Insulating carrier for one output pole of a current transformer, with a wire clamp at each end. Datum in mm: z = 0 top of the current bar, y = 0 its middle, x = 0 centreline.

- Holds a bar 31 long, 8 wide, 1 thick, with a solder tag toward +x.
- Houses two mirrored springs. Each fills y 0.5 to 15.5, z −4.4 to 11.8; loop 8 wide, front leg 5.6. It opens by swinging 17° about y 2.3, z 5.5, its tail dropping to z −7.6.
- Guides wire up to 4 mm², stripped 10, under the bar, and a 3.5 × 0.5 blade from the end face (z 4.5) or from above (y 9.4). The blade may be pushed with 150 N.
- Pressed into housing ports whose ribs leave 6.8 × 19.0, z −7.5 to 11.5; port walls y ±14.9 to ±16.5. A housing web, slotted for the tag, closes the side at x 4.2 from z −2.7 up; below it lies the coil's room; the wall opposite stands at x −5.1.
- V-0; finger-safe; 100,000 a year.

Because a web keeps the bar and springs in on one side, all the chambers can open toward +x. Below the web they open only into the closed housing. The bar and springs then go in sideways, and the part moulds in PA6 V0 with slides only for the end and top openings. The bar's slot tapers with the draft and wedges it.

The body is 7 mm wide at the ports, so their ribs bite 0.1 mm on each side. A keel reaching y ±14.85 sits between the port walls and fixes it lengthwise.

Each wire funnel narrows from 5.5 to 3.2 mm. The duct behind it ends 10.1 mm further in, which suits the stripped length. The blade's opening is 4 mm square and tapers to 3.8 wide, with 1.7 left in height between the inner edges of its floor and roof, so the blade stays on its axis.

A 3.2 mm post under the spring's back stops the swing. A slanted strut inside the loop props it when a blade is pushed home from the face. The chamber floor at z −7.8 clears the dropping tail. Thick places are cored.

The part in build123d (millimetres):

```python
"""Terminal body."""

from build123d import *

FACE = 16.5
WALL = 1.6
DRAFT = 0.5
STEP_R = 0.3
ROOT_R = 0.5
TERM_W = 7
PORT_PLAY = 0.1
TERM_END, TERM_FOOT, TERM_SHOULDER, TERM_TOP = 18.5, -7.6, 11.6, 14.5
CREST_END, SHOULDER_END, BROW_Z, BROW_TOP, BROW_RUN = 12.1, 15.5, 9.4, 11.1, 1.6
CHIN_Z, CHIN_RUN, CHEEK_RUN, SCOOP_R, SCOOP_DEPTH = -4.8, 1, 0.3, 5, 0.6
NOTCH_Y, NOTCH_Z, NOTCH_R = 6.6, 14.9, 1.7
ENTRY_D, ENTRY_Z, TOOL_W, TOOL_Z = 5.5, -1.5, 4, 4.5  # for 4 mm2 wire to IEC 60999-1 and a 3.5 x 0.5 blade
SHAFT_MOUTH = 4.6
TOOL_GUIDE = [(17.7, 3.3, 6.3), (13.8, 3.8, 5.25)]  # holds the blade on the opening's axis: y, floor, roof
GUIDE_W, SHAFT_Y, SHAFT_W, SHAFT_Z = 3.8, 9.4, 2.2, 9.9  # the blade's throats
THROAT_D, ROOM_END, LEDGE_END, ROOM_PLAY, TERM_WALL = 3.2, 15.6, 11.2, 0.1, 0.7
ROOM_FLOOR, ROOM_ROOF, NOSE_ROOF = -7.8, 12, 7
CHAMBER = [(TERM_WALL / 2, -0.5), (LEDGE_END, -0.5), (9.6, ROOM_FLOOR), (11.8, ROOM_FLOOR), (14.9, -4.7), (ROOM_END, -4.7),
           (ROOM_END, TOOL_Z), (15, TOOL_Z), (12, NOSE_ROOF), (10.3, NOSE_ROOF), (10.3, 9.5), (7.7, 9.5), (5.4, ROOM_ROOF),
           (TERM_WALL / 2, ROOM_ROOF)]  # y, z round a spring; the floor follows the swing of its tail
POST_Y, POST_Z, POST_D = 9.2, 2.35, 3.2
STRUT_Y, STRUT_Z, STRUT_L, STRUT_W, STRUT_ANGLE = 4.3, 3.7, 6.5, 2.4, 35
DUCT_W, DUCT_Z, DUCT_TOP, WIRE_STOP = 3.3, -2.55, -0.8, 5.5  # takes 9 to 10 of stripped wire under the bar
CORING = [(0, -4.9, 9.2, 5.4), (7.1, -6.4, 3.2, 2.4), (14.2, 9.2, 4.4, 2.2)]  # +-y, z, length, height
KEEL_END = FACE - WALL - PORT_PLAY / 2
KEEL_Z = ROOM_FLOOR - TERM_WALL
BAR_T = 1
BAR_W = 8
BAR_L = 31
LEG_W = 5.6
UPRIGHT = (Align.CENTER, Align.MIN)


def front(distance):
    """A plane parallel to the face, so far in front of the middle."""
    return Plane.XZ.offset(distance)


def pair(x, z):
    """Two places, left and right of the middle."""
    return Locations((-x, z), (x, z))


def drafted(part, amount, angle=DRAFT, mode=Mode.ADD):
    """Extrudes the part's last sketch with draft; a positive angle narrows it on the way."""
    plane = part.pending_face_planes[0]
    for prism in extrude(amount=amount, dir=plane.z_dir, mode=Mode.PRIVATE).solids():
        sides = prism.faces().filter_by(plane, reverse=True)
        add(prism.draft(sides, plane, angle if amount > 0 else -angle), mode=mode)


def terminal_rooms():
    """The two spring chambers, the bar's slot and the coring, all open toward +x"""
    side = Plane.YZ.offset(TERM_W / 2)
    with BuildPart() as part:
        with BuildSketch(side) as rooms:
            Polygon(*CHAMBER, align=None)
            with Locations((POST_Y, POST_Z)):  # overbend stop; pressed hard, it lands on the spring's sole
                Circle(POST_D / 2, mode=Mode.SUBTRACT)
            with Locations((STRUT_Y, STRUT_Z)):  # props the loop against a blade that is pushed home from the face
                SlotOverall(STRUT_L, STRUT_W, rotation=STRUT_ANGLE, mode=Mode.SUBTRACT)
            mirror(about=Plane.YZ)
            with Locations((0, -BAR_T / 2)):  # the slot's draft wedges the bar
                Rectangle(BAR_L, BAR_T)
            for y, z, length, height in CORING:
                with pair(y, z):
                    RectangleRounded(length, height, ROOT_R)
        drafted(part, -(TERM_W + LEG_W) / 2 - ROOM_PLAY)
        with BuildSketch(side):  # deeper for the bar and the springs' wide loops
            add(rooms.sketch_local)
            with Locations((0, -BAR_T)):
                Rectangle(2 * LEDGE_END, TERM_TOP, align=UPRIGHT, mode=Mode.INTERSECT)
        drafted(part, -(TERM_W + BAR_W) / 2 - ROOM_PLAY)
    return part.part


side = TERM_W / 2
with BuildPart() as openings:  # at each end a wire funnel and its duct, a scoop, bevelled cheeks and two ways for the blade
    for y, z, size in ((TERM_END, ENTRY_Z, ENTRY_D), (ROOM_END, -BAR_T - THROAT_D / 2, THROAT_D)):
        with BuildSketch(front(-y)), Locations((0, z)):
            Circle(size / 2)
    loft()
    with BuildSketch(front(-TERM_END)), Locations((0, DUCT_Z)):
        Circle(DUCT_W / 2)
        Rectangle(DUCT_W, DUCT_TOP - DUCT_Z, align=UPRIGHT)
    drafted(openings, TERM_END - WIRE_STOP)
    with Locations((0, TERM_END + SCOOP_R - SCOOP_DEPTH, CHIN_Z)):
        Sphere(SCOOP_R)
    with BuildSketch():
        Polygon((side, FACE), (side, TERM_END), (side - CHEEK_RUN, TERM_END), align=None)
        mirror(about=Plane.YZ)
    extrude(amount=TERM_TOP, both=True)
    with BuildSketch(front(-TERM_END)), Locations((0, TOOL_Z)):
        Rectangle(TOOL_W, TOOL_W)
    for (y, floor, roof), width in zip(TOOL_GUIDE, ((TOOL_W + GUIDE_W) / 2, GUIDE_W)):
        with BuildSketch(front(-y)), Locations((0, floor)):
            Rectangle(width, roof - floor, align=UPRIGHT)
    loft(ruled=True)
    with BuildSketch(Plane.XY.offset(NOSE_ROOF - STEP_R)), Locations((0, SHAFT_Y)):
        Rectangle(GUIDE_W, SHAFT_W)
    drafted(openings, TERM_TOP - NOSE_ROOF, -DRAFT)
    with BuildSketch(Plane.YZ):
        Polygon((SHAFT_MOUTH, TERM_TOP), (SHAFT_Y - SHAFT_W / 2, SHAFT_Z), (SHAFT_Y + SHAFT_W / 2, SHAFT_Z),
                (LEDGE_END, TERM_SHOULDER), (FACE, TERM_SHOULDER), (FACE, TERM_TOP), align=None)
    extrude(amount=TOOL_W / 2, both=True)
with BuildPart() as part:
    with BuildSketch(Plane.YZ.offset(side)):  # the keel lies between the shells' faces
        Polygon((0, KEEL_Z), (KEEL_END, KEEL_Z), (KEEL_END, TERM_FOOT), (TERM_END - CHIN_RUN, TERM_FOOT), (TERM_END, CHIN_Z),
                (TERM_END, BROW_Z), (TERM_END - BROW_RUN, BROW_TOP), (SHOULDER_END, TERM_SHOULDER),
                (CREST_END, TERM_SHOULDER), (CREST_END, TERM_TOP), (0, TERM_TOP), align=None)
        mirror(about=Plane.YZ)
        with pair(NOTCH_Y, NOTCH_Z):
            Circle(NOTCH_R, mode=Mode.SUBTRACT)
    drafted(part, -TERM_W)
    with BuildSketch(Plane.YZ.offset(-side)), Locations((0, (ROOM_ROOF - BAR_T) / 2)):  # bulge over the loops
        RectangleRounded(2 * (LEDGE_END + TERM_WALL), ROOM_ROOF + BAR_T + 2 * TERM_WALL, TERM_WALL)
    drafted(part, side - BAR_W / 2 - ROOM_PLAY - TERM_WALL)
    for hollow in (terminal_rooms(), openings.part, mirror(openings.part, Plane.XZ, mode=Mode.PRIVATE)):
        add(hollow, mode=Mode.SUBTRACT)

result = part.part
```
